This piece carries the front idler of a rubber track and moves lengthwise to tension it. Distances are from the mouth of the beam that holds its guide.

1. The guide's opening is 30.8 x 50.8 mm and 280 mm deep.
2. The idler's axle is 25 mm in diameter and crosses the guide's 30 mm direction at mid-height, 56 mm ahead of the mouth in the normal position.
3. Travel from there is 30 mm forward and 35 mm back. A fixed pin crosses behind the guide, with its near side at 287 mm.
4. The track pulls the axle back with up to 4.4 kN, 66 mm to one side. A thrust plate on the piece's front end is pushed forward 63 mm above the axis.
5. It must still slide after months in mud and water.
6. 100 a year.

The pull and the push are not in line, so the slider is bent both ways: 4.4 kN x 66 mm = 290 N m sideways and 4.4 kN x 63 mm = 277 N m upright. A 30 x 50 x 3 tube in S355 takes 70 and 49 MPa from these, together about 120. Precision tube also runs in the guide as it comes, with no machined faces.

It is sawn to 325 mm. Of this, 244 mm lies inside the beam in the normal position and 214 mm with the idler fully forward, which keeps the tilting forces low. Fully back, the end stops 8 mm short of the fixed pin.

One 25 mm hole goes through both tall walls, 25 mm from the front end, so the axle is welded at two places. Zinc plating follows the welding, to keep the sliding faces free of rust.

The part in build123d (millimetres):

```python
"""Slider, along z from its front end at z = 0 toward the rear; x is the guide's 30 mm direction.
IDLER_Y and SLIDER_Y are places along the vehicle, where the beam's mouth lies at 226: z = 81 in the normal position."""

import math
from build123d import *

IDLER_Y = 170
PIVOT_D = 25
SLIDER_W, SLIDER_H, SLIDER_WALL, SLIDER_Y = 30, 50, 3, (145, 470)  # precision tube to EN 10305-5
TUBE_R = 3


def sin(angle):
    return math.sin(math.radians(angle))


def cos(angle):
    return math.cos(math.radians(angle))


def tube(width, height, wall, length, start=0, end=0):
    """Hollow section along z from 0; start and end are mitres that lean across its width."""
    with BuildPart() as part:
        with BuildSketch(Plane.XY.offset(-width)):
            RectangleRounded(width, height, TUBE_R)
            RectangleRounded(width - 2 * wall, height - 2 * wall, max(TUBE_R - wall, 0.5), mode=Mode.SUBTRACT)
        extrude(amount=length + 2 * width)
        split(bisect_by=Plane((0, 0, 0), z_dir=(-sin(start), 0, cos(start))))
        split(bisect_by=Plane((0, 0, length), z_dir=(sin(end), 0, -cos(end))))
    return part.part


with BuildPart() as part:
    add(tube(SLIDER_W, SLIDER_H, SLIDER_WALL, SLIDER_Y[1] - SLIDER_Y[0]))
    with Locations(Plane.YZ * Pos(0, IDLER_Y - SLIDER_Y[0])):
        Hole(PIVOT_D / 2)

result = part.part
```
